Between a delivery robot's roof plate and its lid runs a low wall, which this note is about. Datum: the roof plate's top, robot's centre, x toward the doors. The wall starts on the tower's outline, 460 × 420 mm with 70 mm corners and slightly bowed ends. At the door end its corners are cut back through x = 186, y = ±176 and x = 207, y = ±122. At 37 mm up it meets the lid, whose edge stands 5 mm outside the tower.

The wall is fixed to the lid, and both lift off together. The lid has M4 screw points above x = −60 and 90, y = ±190, and the roof has 10 mm holes below them for the screw heads. Lid ribs back the wall's top edge along the flanks. An emergency stop on an M16 barrel, with a 20 mm collar, goes in the right flank (+y) near the doors and may be struck hard. White, wiped daily. 1,000 a year.

A closed ring with a changing outline suits injection moulding, in white ABS that wipes clean. The wall is 2.8 mm thick and leans out by 4 mm over its 37 mm height. That brings it 1 mm inside the lid's edge, so the lid covers the joint, and the lean of 6 degrees is ample draft.

Four tabs turn inward at the bottom, each with a 5.5 mm hole under a screw point of the lid. The screws come from below, so none shows, and their heads drop into the roof's holes.

The stop sits at x = 118, halfway up, where the flank is still straight and its collar seats flat. Its 16.27 mm hole is drilled in a jig after moulding, since a hole across the draw would need a slide in the tool. A ring this thin would flex under a blow there, so it relies on the lid's ribs behind its top edge.

CAD program (CadQuery, mm):

```python
"""Cap band. Its z counts from the floor, 955 mm below the roof plate's top."""

import math
import cadquery as cq

SIDES = (-1, 1)


def pairs(*points):
    """Each point on the left and on the right."""
    return [(x, side * y) for side in SIDES for x, y in points]


def polar(radius, angle, centre=(0, 0)):
    return (centre[0] + radius * math.cos(math.radians(angle)), centre[1] + radius * math.sin(math.radians(angle)))


CLEAR = {3: 3.4, 4: 4.5, 5: 5.5, 6: 6.6}  # ISO 273 medium
LENGTH, CORNER = 460, 70
WIDTH, BOW = 420, 2000
CORNER_Y = WIDTH / 2 - CORNER
BOW_X = LENGTH / 2 - BOW
BOW_ANGLE = math.degrees(math.asin(CORNER_Y / (BOW - CORNER)))
CORNER_X = polar(BOW - CORNER, BOW_ANGLE, (BOW_X, 0))[0]
FLOOR_Z = 275
BAY_PITCH = 340
BAND_Z = 992
ROOF_Z = FLOOR_Z + 2 * BAY_PITCH
CAP_WALL = 2.8
CAP_FLARE = 4
CHEEK = ((186, 176), (207, 122))
BAND_SCREWS = pairs((-60, 190), (90, 190))
CAP_STOP_X, CAP_STOP_HOLE = 118, 16.27  # a second stop button stands out of the band's right flank, by the doors, in a 41/64 inch hole
X = (1, 0, 0)


def plan(z, inset=0, cheeks=False):
    """The robot's outline from above; with cheeks, its corners over the doors are cut away."""
    r, x, y = CORNER - inset, LENGTH / 2 - inset, WIDTH / 2 - inset
    corner = [polar(r, a, (CORNER_X, CORNER_Y)) for a in (45, BOW_ANGLE)]
    cheek = [(a - 1.4 * inset, b - 0.4 * inset) for a, b in CHEEK]
    (rear_mid_x, rear_mid_y), (rear_x, rear_y) = corner
    (mid_x, mid_y), (tip_x, tip_y) = cheek if cheeks else corner
    return (
        cq.Workplane("XY", origin=(0, 0, z))
        .moveTo(-CORNER_X, -y)
        .lineTo(CORNER_X, -y)
        .threePointArc((mid_x, -mid_y), (tip_x, -tip_y))
        .threePointArc((x, 0), (tip_x, tip_y))
        .threePointArc((mid_x, mid_y), (CORNER_X, y))
        .lineTo(-CORNER_X, y)
        .threePointArc((-rear_mid_x, rear_mid_y), (-rear_x, rear_y))
        .threePointArc((-x, 0), (-rear_x, -rear_y))
        .threePointArc((-rear_mid_x, -rear_mid_y), (-CORNER_X, -y))
        .close()
        .val()
    )


CAP_STOP = cq.Plane(
    origin=(CAP_STOP_X, (WIDTH + CAP_FLARE) / 2, (ROOF_Z + BAND_Z) / 2),
    xDir=X,
    normal=(0, BAND_Z - ROOF_Z, -CAP_FLARE),
)


def band_body(inset):
    return cq.Workplane(obj=cq.Solid.makeLoft([plan(ROOF_Z, inset, True), plan(BAND_Z, inset - CAP_FLARE)], True))


def band_moulding():
    roof = cq.Workplane("XY", origin=(0, 0, ROOF_Z))
    tabs = (
        roof.pushPoints([(x, math.copysign(WIDTH / 2, y)) for x, y in BAND_SCREWS])
        .slot2D(60, 24, 90)
        .extrude(CAP_WALL)
        .intersect(roof.box(LENGTH, WIDTH - CAP_WALL, CAP_WALL, centered=(True, True, False)))
        .cut(roof.pushPoints(BAND_SCREWS).circle(CLEAR[5] / 2).extrude(CAP_WALL))
    )
    return band_body(0).cut(band_body(CAP_WALL)).union(tabs)


cap_stop_hole = cq.Workplane(CAP_STOP).workplane(offset=1).circle(CAP_STOP_HOLE / 2).extrude(-2 * CAP_WALL)

result = band_moulding().cut(cap_stop_hole)
```
